- The elastic body of a force and torque sensor between a robot's wrist and its tool. Strain gauges on it must read 50 N and 10 N m.
- Datum: the ledge in the wrist-side housing, on the tool axis. The bore round the part is 60 mm; the ledge is open inside 42 mm.
- Ledge: four M3 threads on a 51 mm circle at 45° and every 90° on, and a 4 mm dowel hole at 0° on that circle.
- Tool side, level with the ledge: a 26 mm boss with four M4 threads on a 17 mm circle at 45° and every 90° on, a 4 mm dowel hole at x +9, a slot for another at x −8, and a 7.92 mm centre pilot.
- A circuit board 11 mm behind the ledge stands on three M3 studs at 90°, 180° and 270° on the 51 mm circle.
- It must survive 28 N m about any axis.
- 5,000 a year.

The gauges need places where the strain is high and known, so the load crosses four spokes between a stiff rim and a stiff hub. The disc is turned from 7075-T6 bar, chosen for its high elastic limit. Then its four windows are milled and its holes drilled.

Each spoke is 5 mm wide, 6 mm thick and 8 mm long, with 3 mm radii at its roots. Tilting at 28 N m falls mainly on two spokes. Each takes about 14 / 0.017 = 820 N at mid-length, so 820 x 4 / 30 mm³ gives 110 MPa at the root. The alloy yields at several times that.

Slip at the screws would shift the zero, so dowels share the torque: two pressed into the hub, one into the rim. The hub's pair stands at +9 and −8 mm, so the tool side fits only one way round.

The rim, 9 mm wide, also takes the threads for the board's studs. They lie in line with three of the spokes, only 3 mm outside their roots, where the rim is strained too. A stud's tightening can therefore shift the zero: tighten the studs before the zero is set, and set it anew whenever one has been turned.

The model, in CadQuery:

```python
"""Sensor spider. All the tool's load passes through its four gauged spokes. z runs toward the tool, and the ledge lies at z = 26.5."""

import math
import cadquery as cq

LEAD_IN = 0.5
EASY_SLIP = 0.04
DOWEL_GRIP = 0.02  # off the hole in which a small dowel is pressed
SENSOR, SENSOR_R, SENSOR_RIM_R, SENSOR_HUB_R, SPOKE_W, WINDOW_R = (20.5, 26.5), 30, 21, 13, 5, 3  # spokes for 28 N m about any axis
SENSOR_BOLT_R = 25.5
HUB_BOLT_R = 8.5
HUB_PILOT_R = 4
SENSOR_PIN = 4
HUB_PINS = ((9, 0), (-8, 0))
RIM_PIN = (SENSOR_BOLT_R, 0)
TOOL_POSTS = (90, 180, 270)
CLEARANCE = {2: 2.2, 3: 3.4, 4: 4.5, 6: 6.6}


def sin(degrees):
    return math.sin(math.radians(degrees))


def cos(degrees):
    return math.cos(math.radians(degrees))


def polar(radius, angles):
    """Points on a circle: at the angles given, or so many evenly spaced with none on the x axis."""
    if isinstance(angles, int):
        angles = [(k + 0.5) * 360 / angles for k in range(angles)]
    return [(radius * cos(a), radius * sin(a)) for a in angles]


def sensor_windows():
    windows = cq.Workplane("XY").circle(SENSOR_RIM_R).circle(SENSOR_HUB_R).extrude(SENSOR[1])
    for size in ((2 * SENSOR_R, SPOKE_W), (SPOKE_W, 2 * SENSOR_R)):
        windows = windows.cut(cq.Workplane("XY").rect(*size).extrude(SENSOR[1]))
    return windows.edges("|Z").fillet(WINDOW_R)


spider = (
    cq.Workplane("XY", origin=(0, 0, SENSOR[1]))
    .circle(SENSOR_R - EASY_SLIP)
    .extrude(SENSOR[0] - SENSOR[1])
    .edges("%CIRCLE")
    .chamfer(LEAD_IN)
    .cut(sensor_windows())
    .pushPoints([(0, 0)])
    .hole(2 * HUB_PILOT_R)
    .pushPoints(polar(SENSOR_BOLT_R, 4))
    .hole(CLEARANCE[3])
    .pushPoints(polar(HUB_BOLT_R, 4))
    .hole(CLEARANCE[4])
    .pushPoints(polar(SENSOR_BOLT_R, TOOL_POSTS))
    .hole(3)
    .pushPoints([*HUB_PINS, RIM_PIN])
    .hole(SENSOR_PIN - DOWEL_GRIP)
)

result = spider
```
